Four identical free-running wheels carry a pool cleaner: 800,000 a year, so every gram and second counts.

Measured from the wheel's centre, the pool floor is 23 mm below; for the wheels at nose and tail it is 23.8 mm while the cleaner stands level, until it rocks onto one of them. The fork's legs stand 21 mm apart, closing to 20.6 mm near the top, and its bridge comes within 24.2 mm of the centre. The axle is a fixed PC-ABS pin, 8 mm thick. At cruising speed the cleaner travels 16 m/min. The highest load comes on land: 40 N on one wheel when the cleaner is set down full of water. The wheel runs under water with sand about, gets no grease, and must not mark or scratch a vinyl liner.

Cruising at 16 m/min is 16 ÷ (π × 0.046) = 111 rpm, slow enough for a plain bore lubricated by water. Acetal slides well on the PC-ABS pin, so there is no bush or bearing to buy.

The floor fixes the diameter at 46 mm. I use nearly all of the fork's width, 20 mm, to spread the load on a liner and in the bore. Over the whole bore, 40 N would give 40 ÷ (8 × 20) = 0.25 MPa. But the bore is tapered, so a new wheel rests on the pin only near its middle, on a patch of about 2 × 3 mm: 40 ÷ (2 × 3) = 6.7 MPa, still only a tenth of the 65 MPa or so at which acetal yields. The tread is 0.2 mm lower near its edges, so it too touches first in the middle, until a soft liner gives way and widens the contact. The bore is 8.3 mm in the middle and opens slightly toward both ends, where sand can leave. The tread's edges are bevelled.

A solid wheel would cool slowly and sink in. Hub and tread are therefore thin rings, joined by a 2.4 mm web in the middle and six ribs of 1.8 mm on each side. Six 7 mm holes pass through the web. Both sides are alike, so the mould parts at the web, needs no slide, and the wheel fits either way round.

The part in CadQuery (millimetres):

```python
"""Wheel, lying flat: its centre is the origin, and its axle runs along z."""

import cadquery as cq

DRAFT = 1.0
PLAY = 0.3  # between mouldings
WHEEL_D = 46
WHEEL_W = 20
AXLE_D = 8

r, half, hub = WHEEL_D / 2, WHEEL_W / 2, AXLE_D / 2 + PLAY / 2
side = [(hub, 0), (hub + 0.1, half - 0.4), (hub + 0.5, half), (hub + 2.2, half), (hub + 2.4, 1.2), (r - 2.7, 1.2), (r - 2.4, half), (r - 1, half), (r - 0.2, half - 0.8), (r, 0)]

wheel = (
    cq.Workplane("XZ")
    .polyline(side + [(a, -b) for a, b in side[-2:0:-1]])
    .close()
    .revolve(360, (0, 0, 0), (0, 1, 0))
)

x0, x1 = hub + 1, r - 1.5
spokes = (
    cq.Workplane("XY")
    .polarArray((x0 + x1) / 2, 0, 360, 6)
    .rect(x1 - x0, 1.8)
    .extrude(half - 2.5, both=True, taper=DRAFT)
)

holes = cq.Workplane("XY").polarArray(14, 30, 360, 6).circle(3.5).extrude(2, both=True)

result = wheel.union(spokes).cut(holes)
```
